A square vacuum chamber is stiffened by a hoop round its walls. Design the hoop's lower member, which runs under the floor and round both lower corners.

The chamber is 366 mm square outside, with 5 mm stainless walls and 13 mm outer corner radii. The hoop's side bars are 25 mm deep and 12 mm thick. They lie on the side walls and end 170 mm below the chamber's centre, bevelled for butt welds to your part.

This hoop carries a 210 mm length of chamber at 0.101 N/mm². Its corners see the most bending: 0.101 × 210 × 372² / 12 = 245 N m. You may count 100 mm of wall as working with it.

Heat spreaders on either side leave a strip 24 mm wide, and the cabinet's floor is 77 mm below the chamber. Insulation fills the rest. The chamber wall gets hot, near 285 °C in normal use by estimate. One per oven, 600 a year.

Bending is worst at the corners, so I keep butt welds out of them: one solid piece wraps both. Its ends reach 13 mm up the sides, to where the corner radius stops. There the moment has fallen from 245 to about 185 N m, and there the butt welds sit.

Bar can't easily be bent this way. Edgewise round a 13 mm radius, its outer edge would stretch by 12.5 / 25.5, about half. So the yoke is laser cut from 12 mm plate. Stainless 304 matches the chamber: it welds to it and grows with it as both heat up.

The section is 25 × 12 mm, the same as the side bars. With 100 mm of wall it has a modulus of 2,690 mm³, so the corner sees 245,000 / 2,690 = 91 MPa. The 12 mm thickness leaves 6 mm to the heat spreader on each side, room for the stitch welds. Overall it measures 416 × 38 mm, with 5 mm radii on the outer corners.

The part in build123d (millimetres):

```python
"""Floor rib. A yoke that wraps two of the chamber's corners, where vacuum bends the wall most. Two yokes and two straight ribs close into a hoop.
Drawn upside down: z = 0 lies on the underside of the chamber's floor, and +z points away from the chamber."""

from build123d import *

BORE = 356
BORE_R = 8
WALL = 5
SHELL = BORE + 2 * WALL
RIB_H = 25
RIB_T = 12
RIB_R = 5
RIB_L, RIBBED = BORE - 2 * BORE_R, SHELL + 2 * RIB_H


def corner_r(size):
    """Corner radius of a square that runs parallel to the chamber's bore."""
    return BORE_R + (size - BORE) / 2


with BuildPart() as rib:
    with BuildSketch(Plane.XZ), Locations((0, -SHELL / 2)):
        RectangleRounded(RIBBED, RIBBED, RIB_R)
        RectangleRounded(SHELL, SHELL, corner_r(SHELL), mode=Mode.SUBTRACT)
        with Locations((0, RIB_L / 2)):
            Rectangle(RIBBED, RIBBED, align=(Align.CENTER, Align.MAX), mode=Mode.SUBTRACT)
    extrude(amount=RIB_T / 2, both=True)

result = rib.part
```
